The lower front skin of a humanoid robot's torso, which also carries the lower half of a touch terminal. Origin: the axis about which the torso leans sideways by 15 degrees; x across, y to the back, z up.

- Terminal: 192 x 129 x 10 mm, 0.38 kg, centre at z 150, back face at y -116. M3 threads in its back at x ±75, z 100. Its leads leave through the middle of its back.
- Upper cover: butts at z 147.
- Frame: front face at y -27, with holes for 3.5 mm screws from behind at x ±40, z 71.
- Back cover: meets at y 6; takes 2.9 mm screws from the front at x ±121, z 124.
- Waist band inside the hem: 246 mm wide at z 5, top at z 47. It doesn't lean.

The outside follows a torso about 260 to 280 mm wide. Guests press the terminal with their fingers. 60 a year, used indoors.

A sculpted skin with long posts inside, 60 times a year, is a job for PA12 powder. The wall is 2.5 mm.

A shallow pocket, up to 5 mm deep with a 3 mm floor, takes the middle of the terminal's back. Toward the sides the skin curves away behind the terminal, so two 14 mm pads stand out there to seat it. The screws enter these from inside through 3.6 mm holes, so no heads show in front. A window in the floor lets the leads through. Two 10 mm posts run from the skin back to the frame and lead finger pressure into it. At the flanks, posts with thin webs to the skin take the screws that tie this cover to the back one.

The hem is at z 8 in the middle and rises to about z 12 at the flanks. At 15 degrees of lean the raised flank then ends at about z 45, 2 mm below the waist band's top. With a hem at z 40 it would end at about z 72, 25 mm above the band's top, and a finger put in there would be caught as the torso straightens. The back cover meets this one at the flanks, so its designer is asked for the same hem, with HEM_RISE at 4.

The lowered flank dips to about z -22, where the band is still 246 mm wide, and clears it by just under 2 mm. A level hem would clear it by less than 1 mm. Below the band, the pelvis's rim stands out 4 mm at z -39. That leaves 17 mm between hem and rim, and a finger needs 25 mm so as not to be crushed. The pelvis's designer is therefore asked to trim the rim 8 mm lower, to z -47; the waist deck's skirt still reaches 10 mm into it.

CAD program (CadQuery, mm):

```python
"""Belly cover. Here z counts from the floor: the axis of the lean, the brief's origin, lies at z = 1125."""

import math
import cadquery as cq

WALL = 2.5
TORSO = [(1115, -128, 128, -103, 94, 3.1, 3), (1155, -129, 129, -110, 96, 3.2, 3.2), (1180, -130, 130, -114, 98, 3.4, 3.4), (1203, -135, 135, -117, 100, 3.5, 3.5), (1226, -133, 133, -119, 102, 3.5, 3.5),
         (1249, -142, 142, -120.5, 104, 3.5, 3.4), (1272, -139, 139, -121, 106, 3.5, 3.3), (1296, -146, 146, -121, 107.5, 3.5, 3.2), (1320, -142, 142, -120.5, 109, 3.4, 3.1), (1340, -145, 145, -119.5, 110, 3.4, 3),
         (1365, -148, 148, -113, 112, 3.2, 3), (1410, -149, 149, -111, 112, 3.1, 3), (1460, -149, 149, -103, 107, 3, 3), (1493, -146, 146, -89, 97, 2.8, 2.9), (1511, -137, 137, -78, 88, 2.5, 2.6),
         (1529, -106, 106, -65, 77, 2.3, 2.3), (1545, -75, 75, -52, 66, 2.2, 2.2), (1557, -54, 54, -40, 55, 2.1, 2.1)]
TORSO_SWELLS = [(66, 1392, 52, 26, 13), (62, 1428, 55, 34, 8), (70, 1502, 45, 9, 3)]  # breast, collar bones
SEAM = 0.3  # each side of a seam between covers
OUTER = 27
COVER_SEAM_Y = 6
HEM_Z = 1133
HEM_RISE = 4  # at 15 degrees of lean the raised flank still overlaps the waist band, and lets no finger in over its top
RIB_Z = 1272  # the tall covers butt here, behind the screen and between two ribs, to fit the sintering chamber
SCREEN_W = 192
SCREEN_H = 129
SCREEN_Z = 1275
SCREEN_Y = -116
# tapping screws: grip is what they pass through; the spots are (x, z)
ABDOMEN_PILOT, ABDOMEN_LENGTH, ABDOMEN_GRIP = 2.8, 13, 3.5
ABDOMEN_SPOTS = [(40, 1196), (-40, 1196)]
FLANK_D, FLANK_HEAD, FLANK_GRIP = 2.9, 5.5, 3
FLANK_X, FLANK_Z = 121, 1249  # beside the screen; they tie the belly cover to the back
FLANK_SPOTS = [(FLANK_X, FLANK_Z), (-FLANK_X, FLANK_Z)]
SCREEN_BOLTS = [(75, SCREEN_Z - 50), (-75, SCREEN_Z - 50)]
SCREEN_HOLE = 3.6  # M3, ISO 273 coarse
FAR = 2000


def sin(degrees):
    return math.sin(math.radians(degrees))


def cos(degrees):
    return math.cos(math.radians(degrees))


def rods(spots, d, back, front):
    """Cylinders along y at the (x, z) spots."""
    return cq.Workplane("XZ", origin=(0, back, 0)).pushPoints(spots).circle(d / 2).extrude(back - front)


def pad(back, front, width, height, radius):
    """A rectangle with rounded corners, centred on the screen and extruded along y."""
    return cq.Workplane("XZ", origin=(0, back, SCREEN_Z)).rect(width, height).extrude(back - front).edges("|Y").fillet(radius)


def even(rows, count):
    """Rows at even steps, on curves that pass through the given ones and never overshoot them."""
    steps = [math.hypot(b[0] - a[0], max(abs(v - u) for u, v in zip(a[1:5], b[1:5]))) for a, b in zip(rows, rows[1:])]
    rates = [[(v - u) / h for u, v in zip(a, b)] for a, b, h in zip(rows, rows[1:], steps)]
    slopes = [rates[0], *([2 * p * q / (p + q) if p * q > 0 else 0 for p, q in zip(a, b)] for a, b in zip(rates, rates[1:])), rates[-1]]
    out = []
    for i in range(count):
        s, k = i * sum(steps) / (count - 1), 0
        while k < len(steps) - 1 and s > steps[k]:
            s, k = s - steps[k], k + 1
        t, h = s / steps[k], steps[k]
        out.append([(1 + 2 * t) * (1 - t) ** 2 * a + t * (1 - t) ** 2 * h * p + t * t * (3 - 2 * t) * b + t * t * (t - 1) * h * q for a, b, p, q in zip(rows[k], rows[k + 1], slopes[k], slopes[k + 1])])
    return out


def swell_at(swells, x, z):
    return sum(rise * math.exp(-((u - sx) / wide) ** 2 - ((z - sz) / high) ** 2) for sx, sz, wide, high, rise in swells for u in ((x, -x) if sx else (x,)))


def ring(row, points, swells=(), crowd=0.0):
    """Points round one section, from the back; crowd draws them toward the front."""
    z, x0, x1, y0, y1, n_front, n_back = row
    middle, out = (y0 + y1) / 2, []
    for k in range(points):
        turn = 180 + 360 * k / points
        turn -= math.degrees(crowd * sin(turn))
        c, s = cos(turn), sin(turn)
        n, depth = (n_front, middle - y0) if c > 0 else (n_back, y1 - middle)
        r = (abs(c) ** n + abs(s) ** n) ** (-1 / n)
        x = (x0 + x1) / 2 + (x1 - x0) / 2 * r * s
        out.append(cq.Vector(x, middle - depth * r * c - swell_at(swells, x, z) * min(1, 2 * max(c, 0)) ** 2, z))
    return out


def skin(rows, wall=0.0, sections=16, points=32, **look):
    """A smooth solid lofted along z through the rows; with wall, the room inside it."""
    grid = [ring(row, points, **look) for row in even(rows, sections)]
    if wall:
        inward = lambda i, k: (grid[min(i + 1, sections - 1)][k] - grid[max(i - 1, 0)][k]).cross(grid[i][(k + 1) % points] - grid[i][k - 1]).normalized()
        grid = [[p + inward(i, k) * wall for k, p in enumerate(line)] for i, line in enumerate(grid)]
        for i in (0, -1):
            level = sum(p.z for p in grid[i]) / points
            grid[i] = [cq.Vector(p.x, p.y, level) for p in grid[i]]
    wires = [cq.Wire.assembleEdges([cq.Edge.makeSpline(line, periodic=True, parameters=list(range(points + 1)))]) for line in grid]
    return cq.Workplane(obj=cq.Solid.makeLoft(wires))


def torso_skin(wall=0.0):
    return skin(TORSO, wall, 48, 48, swells=TORSO_SWELLS, crowd=0.15)


def flank_post(d, length):
    """The post of one flank screw, with a web to the skin."""
    start = cq.Workplane("XZ", origin=(-FLANK_X, COVER_SEAM_Y, FLANK_Z))
    web = start.center(-20, 0).rect(40, 2).extrude(length)
    return start.circle(d / 2).extrude(length).union(web, clean=False)


def make_belly_cover():
    """Cut from a skin: the faces stay as the cuts leave them."""
    # what stands in the room stays solid
    tray = pad(SCREEN_Y + 3, -140, SCREEN_W + 6, SCREEN_H + 6, 9)
    post = flank_post(9.5, 110)
    room = (
        torso_skin(WALL)
        .cut(tray, clean=False)
        .cut(rods(ABDOMEN_SPOTS, 10, -OUTER, -OUTER - 110), clean=False)
        .cut(post, clean=False)
        .cut(post.mirror("YZ"), clean=False)
    )

    front_half = (
        cq.Workplane("XY")
        .box(2 * FAR, FAR, RIB_Z, centered=(True, False, False))
        .translate((0, COVER_SEAM_Y - SEAM - FAR, 0))
    )
    hem = (
        cq.Workplane("XZ", origin=(0, 200, 0))
        .spline([(x, HEM_Z + HEM_RISE * (abs(x) / 130) ** 3) for x in range(-150, 151, 30)])
        .lineTo(150, 1000)
        .lineTo(-150, 1000)
        .close()
        .extrude(400)
    )
    pocket = pad(SCREEN_Y, -140, SCREEN_W + 0.8, SCREEN_H + 0.8, 6.4)
    cover = (
        torso_skin()
        .intersect(front_half, clean=False)
        .cut(room, clean=False)
        .cut(hem, clean=False)
        .cut(pocket, clean=False)
    )

    # the screen seats on these pads
    cover = cover.union(rods(SCREEN_BOLTS, 14, SCREEN_Y + 6, SCREEN_Y), clean=False)

    # pilot bores with a lead-in chamfer at the mouth
    r, depth, lead = ABDOMEN_PILOT / 2, ABDOMEN_LENGTH - ABDOMEN_GRIP + 1.5, 0.3
    for x, z in ABDOMEN_SPOTS:
        pilot = (
            cq.Workplane("XY", origin=(x, -OUTER, z))
            .polyline([(0, 0), (r + lead, 0), (r, -lead), (r, -depth), (0, -depth)])
            .close()
            .revolve(360, (0, 0), (0, 1))
        )
        cover = cover.cut(pilot, clean=False)

    # screen bolts and the window behind the screen
    bolt_y = SCREEN_Y + 3
    cover = (
        cover.cut(rods(SCREEN_BOLTS, SCREEN_HOLE, bolt_y, bolt_y - 10), clean=False)
        .cut(rods(SCREEN_BOLTS, 7, bolt_y + 20, bolt_y), clean=False)
        .cut(pad(-100, -140, 110, 80, 8), clean=False)
    )

    # flank screws: bosses on the joint face, clearance holes and counterbores
    head_y = COVER_SEAM_Y - FLANK_GRIP
    return (
        cover.union(rods(FLANK_SPOTS, 8, COVER_SEAM_Y, COVER_SEAM_Y - 2), clean=False)
        .cut(rods(FLANK_SPOTS, FLANK_D + 0.4, COVER_SEAM_Y + 1, head_y - 1), clean=False)
        .cut(rods(FLANK_SPOTS, FLANK_HEAD + 0.7, head_y, head_y - 120), clean=False)
    )


result = make_belly_cover()
```
